- When a parent roll runs out, the operator tapes the new film to the old one against this board. Film is up to 1,300 mm wide.
- The board leans on the rear of two level 35 mm bars, whose axes are 240 mm apart on a line 77° from the floor. The bars run between brackets 1,460 mm apart.
- Running film passes behind the board and mustn't catch on it.
- Two hooks, 6 mm thick and 600 mm either side of the middle, are fixed to its front and hang it on the bars. To free them, the board is lifted 18 mm along its slope.
- It is taken off by hand to reach the knives.
- Measured up the slope from the lower bar's axis, an edge sensor begins at 280 mm.
- 60 a year; dry indoor hall.

Taping needs a flat, smooth backing wider than the film, so the board is one sheet 1,330 mm wide and 298 mm high. It is laser-cut from 2 mm DC01 and folded, with no press tool.

The short edges need no folds, because the bars back the sheet. Only the long edges, which overhang them, are folded into 13 mm lips. These point forward, away from the film, so that it meets a rounded bend and no cut edge.

The top ends 260 mm above the lower bar's axis. Lifted by 18 mm it reaches 278 mm, just under the sensor at 280 mm; a taller board couldn't be unhooked. The lower edge hangs 38 mm below the same axis.

The sheet weighs about 0.317 × 1.33 m × 15.7 kg/m² = 6.6 kg and the two hooks about 1.0 kg together. At 7.6 kg in all, one person can lift it off. The hooks are welded on before the whole board is powder-coated.

CAD program (build123d, mm):

```python
"""Splice board. The origin is on the lower bar's axis, midway along the board; x runs up the slope, y forward and z along the bar."""

import math
from build123d import *

def polar(r, angle, about=(0, 0)):
    return (about[0] + r * math.cos(math.radians(angle)), about[1] + r * math.sin(math.radians(angle)))


def heading(a, b):
    return math.degrees(math.atan2(b[1] - a[1], b[0] - a[0]))


sheet, bend_r = 2, 2
face = 1330
axle_d = 35
board_span = 240
board_ends = (38, 20)


def outline(*corners):
    """A polygon of corners (u, v) or (u, v, radius)."""
    with BuildSketch() as sketch:
        Polygon(*[c[:2] for c in corners], align=None)
        for u, v, r in [c for c in corners if len(c) == 3]:
            fillet(sketch.vertices().sort_by_distance((u, v, 0))[0], r)
    return sketch.sketch


def folded(*path, t=sheet):
    """The section of a bent sheet that lies to the left of the path; a third figure is a bend's own inside radius."""
    ways = [heading(a, b) for a, b in zip(path, path[1:])]
    near, far = [path[0]], [polar(t, ways[0] + 90, path[0])]
    for corner, before, after in zip(path[1:], ways, ways[1:]):
        turn, r = (after - before + 180) % 360 - 180, corner[2] if len(corner) == 3 else bend_r
        near.append((*corner[:2], r + t * (turn > 0)))
        far.append((*polar(t / math.cos(math.radians(turn / 2)), before + turn / 2 + 90, corner), r + t * (turn < 0)))
    return outline(*near, path[-1], polar(t, ways[-1] + 90, path[-1]), *far[::-1])


back, low, high = -axle_d / 2 - sheet, -board_ends[0], board_span + board_ends[1]
with BuildPart() as part:
    extrude(folded((low, back + 13), (low, back), (high, back), (high, back + 13)), face / 2, both=True)

result = part.part
```
